This part is the last link but one of a robot's wrist: it tilts in a fork and carries the tool's drive. From the tilt axis, x points to the tool and y along the axis. At y = −100 it meets a reducer with a 60 mm pilot and 12 M10 screws at 62 mm radius, which gives 3.4 kN·m at peak; at y = 100 it takes a 66 mm hollow trunnion, 28 mm deep. The tool's drive is bolted on at x = 140, with a 146 mm spigot and 12 M8 screws at 88 mm radius; its motor, 119 mm across the corners, reaches back inside to x = −50, and its leads leave through the trunnion. The fork is 208 mm wide inside, and its flanks come to 115 mm from the x axis. On the barrel's +z side, at y = 86, a pin of the gauge that sets the tilt's zero needs an 8 mm reamed seat. Make 600 a year, for dusty, wet shops.

The motor has to sit inside, so the body is a hollow tee: a barrel along the tilt axis and a nose toward the tool. I sand-cast it in ductile iron round one core, which leaves a closed shell that also shields the motor.

The core is 134 mm across along the nose, 7.5 mm clear of the motor's corners. The barrel is 178 mm across with walls of about 14 mm, and the nose is 198 mm, so the fork's flanks stay 16 mm away. The machined sides stand 200 mm apart, 4 mm clear of the fork on each side.

Behind the reducer's face the iron is 27 mm thick, enough for M10 threads 18 mm deep that don't break through into the motor's room. At peak each of these screws must hold 3.4 / 0.062 / 12 = 4.6 kN by friction. On the other side a cored passage, later bored for the trunnion, lets the leads out.

The model, in CadQuery:

```python
"""Tilt body."""

import math
import cadquery as cq


def polar(r, angle):
    return r * math.cos(math.radians(angle)), r * math.sin(math.radians(angle))


STOCK = 4  # on cast faces that are machined
LEAD_IN = 0.8
PITCH = {8: 1.25, 10: 1.5}

TILT_FACE = 100
NOSE_FACE = 140
TILT_SCREWS = [polar(62, a + b) for a in (30, 150, 270) for b in (-30, -10, 10, 30)]

ALONG_X = cq.Plane(origin=(0, 0, 0), xDir=(0, 0, -1), normal=(0, -1, 0))


def spun(plane, points):
    """A half section (r, level) or (r, level, corner radius) revolved about the y axis of its plane."""
    section = cq.Sketch().polygon([p[:2] for p in points + points[:1]])
    for r, level, corner in (p for p in points if len(p) > 2):
        section = section.reset().vertices(cq.selectors.NearestToPointSelector((r, level, 0))).fillet(corner)
    return cq.Workplane(plane).placeSketch(section.reset()).revolve(360, (0, 0, 0), (0, 1, 0))


def hole(d, depth, pitch=0):
    """One hole of a pattern, from z = 0 down; a pitch makes it a tapped one."""
    r, core, deep = d / 2, round(d - pitch + 0.001, 1) / 2, depth + 2 * pitch
    step = [(core, -depth), (r, -depth)] if core < r else []
    return spun("XZ", [(0, -deep - 0.6 * core), (core, -deep), *step, (r, 1), (0, 1)]).val()


tilt_outside = (
    spun("XY", [(0, -TILT_FACE - STOCK), (86, -TILT_FACE - STOCK), (89, 0), (86, TILT_FACE + STOCK), (0, TILT_FACE + STOCK)])
    .union(spun(ALONG_X, [(0, 0), (80, 0), (80, 92, 10), (99, 110, 8), (99, NOSE_FACE + STOCK), (0, NOSE_FACE + STOCK)]))
    # the seam between barrel and nose
    .edges("not (%CIRCLE or %LINE)")
    .fillet(8)
)

tilt_room = (
    cq.Workplane("YZ")
    .circle(67)
    .extrude(200)
    .union(spun("XY", [(0, -73), (72, -73, 8), (75, 0), (72, 74, 8), (28, 74), (26, 150), (0, 150)]))
)

# reducer, trunnion and nose faces
faced = cq.Workplane("XY").box(240, 2 * TILT_FACE, 240).translate((NOSE_FACE - 120, 0, 0))
tilt = tilt_outside.cut(tilt_room).intersect(faced)

reducer_face = cq.Workplane("XZ", origin=(0, -TILT_FACE, 0))
trunnion_face = cq.Workplane("ZX", origin=(0, TILT_FACE, 0))
nose_face = cq.Workplane("YZ", origin=(NOSE_FACE, 0, 0))

# carrier pilot, trunnion seat and nose seat, each with a lead-in
tilt = (
    tilt.copyWorkplane(reducer_face).circle(60 / 2).cutBlind(-6)
    .copyWorkplane(trunnion_face).circle(66 / 2).cutBlind(-30)
    .copyWorkplane(nose_face).circle(146 / 2).cutBlind(-6)
)
for face in ("<Y", ">Y", ">X"):
    tilt = tilt.faces(face).edges(cq.selectors.RadiusNthSelector(0)).chamfer(LEAD_IN)

# carrier screws, nose screws and zero seat
carrier_screw = hole(10, 18, PITCH[10])
nose_screw = hole(8, 17, PITCH[8])
zero_seat = hole(8, 9)
tilt = (
    tilt.copyWorkplane(reducer_face)
    .pushPoints(TILT_SCREWS)
    .cutEach(lambda loc: carrier_screw.moved(loc), True)
    .copyWorkplane(nose_face)
    .polarArray(88, 0, 360, 12)
    .cutEach(lambda loc: nose_screw.moved(loc), True)
    .copyWorkplane(cq.Workplane("XY", origin=(0, 0, 87)))
    .pushPoints([(0, 86)])
    .cutEach(lambda loc: zero_seat.moved(loc), True)
)

result = tilt
```
